One half of a spray gun's housing, 20,000 a year. It meets the other half on the gun's middle plane. Take x rearward and y up from the barrel's axis.

Inside lie a 12 mm barrel tube along the axis, a 12 mm feed tube going down at x 128, and a valve body 22 mm thick, x 95 to 145, y 18 to −55. The trigger is 16 mm wide, x 70 to 88, and hangs down to y −215 on a 4 x 30 mm pin at (81, −16); it swings back 8 degrees. The pin loads each half with 174 N forward. The other half has screw pilots at (56, 18), (155, −10), (146, −120), (146, −228) and (42, −40) for 4.2 x 16 screws with 8 mm heads. In front, a grip with a 33 mm bore covers everything ahead of x −388; a brazed fitting starts at −410. Hands are wet, and guns get dropped.

Wet hands, knocks and a loaded pin call for a tough, stiff plastic: PA6 with 30% glass, injection moulded. The mould opens square to the middle plane, so walls, bosses and ribs have draft that way, and there are no undercuts. Both faces of the nose's end wall, up to 16 mm high, would drag in the mould if they stood square to the barrel: they lean 1 degree rearward, 0.3 mm over that height.

Walls are 2.5 mm. Thin ribs with half-round saddles hold both tubes, so the shell touches them at a few places only. The pin sits in a solid boss with about 6.7 mm of bearing: 174 N / (4 x 6.7) = 6.5 MPa.

This half takes the screw heads. They sink in 9 mm wells inside the bosses, down to a 4 mm floor, which leaves 12 mm of screw for the other half.

A slot lets the trigger out with 0.6 mm at its side. In front of it a bow runs down and back into the foot of the grip, 22 mm from the trigger, to guard the fingers. The nose ends at x −397 at 32.4 mm, so the coupling's grip slips over both halves and holds them together.

The model, in CadQuery:

```python
"""Left gun shell."""

import math
import cadquery as cq

DRAFT = 2
WALL = 2.5
GUN_CREST = (86, 42, 90)
GUN_BODY = [(2.6, 17, 12), GUN_CREST, (164, 14, 30), (168, -35, 20), (158, -70, 60), (158, -258, 18), (116, -258, 12), (116, -66, 14), (28, -66, 14), (2.6, -34, 12)]
GUN_GUARD = [(29, -52, 7), (29, -262, 42), (135, -255, 7), (135, -236, 7), (48, -238, 24), (48, -52, 7)]
GUN_HALF, GUARD_HALF, BARREL_R, NOSE_R, NOSE_X = 20, 11, 19, 16.2, -397
GUN_SCREWS = [(56, 18), (155, -10), (146, -120), (146, -228), (42, -40)]
PIPE_D = 12
FEED_X = 128
FEED_LOW = -271
TRIGGER_BACK = 88
TRIGGER_DEEP = 18
TRIGGER_W = 16
PIVOT = (81, -16)


def rounded(outline):
    """A closed wire from (x, y, corner radius) points."""
    area = sum(a[0] * b[1] - b[0] * a[1] for a, b in zip(outline, [*outline[1:], outline[0]]))
    points = [p[:2] for p in outline[:: 1 if area > 0 else -1]]
    sketch = cq.Sketch().polygon([*points, points[0]])
    for x, y, r in outline:
        sketch = sketch.reset().vertices(cq.selectors.NearestToPointSelector((x, y, 0))).fillet(r)
    return sketch.reset().wires().val()


def pillow(outline, height, edge, inset=0):
    """An outline raised from z = 0 with draft and a rounded top edge; with inset, the room inside such a shell."""
    profile = cq.Workplane("XY").add(rounded(outline)).toPending()
    if inset:
        profile = profile.offset2D(-inset)
    return profile.extrude(height - inset, taper=DRAFT).faces(">Z").edges().fillet(edge - inset)


def post(x, y, d, start, end, draft):
    """A boss or a core pin along z, of diameter d at its start and slimmer at its end."""
    height = abs(end - start)
    return cq.Solid.makeCone(
        d / 2,
        d / 2 - height * math.tan(math.radians(draft)),
        height,
        cq.Vector(x, y, start),
        cq.Vector(0, 0, 1 if end > start else -1),
    )


def rib(a, b, thick, start, end, draft):
    """A drafted rib from a to b, thick at its start and slimmer down at its end."""
    a, b = cq.Vector(*a), cq.Vector(*b)
    length, height = (b - a).Length, start - end
    slim = 2 * height * math.tan(math.radians(draft))
    return (
        cq.Workplane(cq.Plane((a + b) * 0.5 + cq.Vector(0, 0, start), b - a, (0, 0, -1)))
        .rect(length, thick)
        .workplane(offset=height)
        .rect(length - slim, thick - slim)
        .loft()
    )


def half_barrel(inset):
    """Half of the barrel's round, its front end leaning rearward by 1 degree of draft."""
    front = NOSE_X + inset
    lean = BARREL_R * math.tan(math.radians(1))
    ahead = (
        cq.Workplane("XZ")
        .polyline([(front - 1, 0), (front, 0), (front + lean, BARREL_R), (front - 1, BARREL_R)])
        .close()
        .extrude(BARREL_R, both=True)
    )
    return (
        cq.Workplane("XY")
        .polyline([
            (NOSE_X + inset, 0),
            (30, 0),
            (30, BARREL_R - inset),
            (-30, BARREL_R - inset),
            (NOSE_X + inset, NOSE_R - inset),
        ])
        .close()
        .revolve(180, (0, 0, 0), (1, 0, 0))
        .cut(ahead)
    )


def shell_body(inset=0):
    return (
        pillow(GUN_BODY, GUN_HALF, 9, inset)
        .union(pillow(GUN_GUARD, GUARD_HALF, 5, inset))
        .union(half_barrel(inset))
    )


def shell_room():
    """The inside of the gun shell with its openings."""
    room = shell_body(WALL)
    for x, y in GUN_SCREWS:
        room = room.cut(post(x, y, 13.6, GUN_HALF, 0, 1))
    room = room.cut(post(*PIVOT, 9.5, GUN_HALF, TRIGGER_W / 2 + 0.3, 1))
    for x, w in ((-200, 20), (-20, 20), (66, 10)):  # saddles of the tubes
        room = room.cut(rib((x, -w), (x, w), 2, GUN_HALF, 0, 0.75))
    for y in (-90, -200):
        room = room.cut(rib((110, y), (165, y), 2, GUN_HALF, 0, 0.75))

    barrel_pipe = cq.Workplane("YZ", origin=(NOSE_X - 1, 0, 0)).circle(PIPE_D / 2).extrude(70 - NOSE_X)
    feed_pipe = cq.Workplane("XZ", origin=(FEED_X, FEED_LOW, 0)).circle(PIPE_D / 2).extrude(-190)

    # opening for the trigger
    left, right = TRIGGER_BACK - TRIGGER_DEEP - 0.2, 100
    trigger = (
        cq.Workplane("XY")
        .center((left + right) / 2, -65)
        .rect(right - left, 16)
        .extrude(TRIGGER_W / 2 + 0.6, taper=1)
    )
    return room.union(barrel_pipe).union(feed_pipe).union(trigger).union(post(*PIVOT, 4.1, 0, 15.3, 0.1))


def gun_shell():
    shell = shell_body().cut(shell_room())
    for x, y in GUN_SCREWS:
        shell = shell.cut(post(x, y, 9, GUN_HALF, 4, 1))
    return shell.cut(cq.Workplane("XY").pushPoints(GUN_SCREWS).circle(2.25).extrude(5))


result = gun_shell().mirror("XY")
```
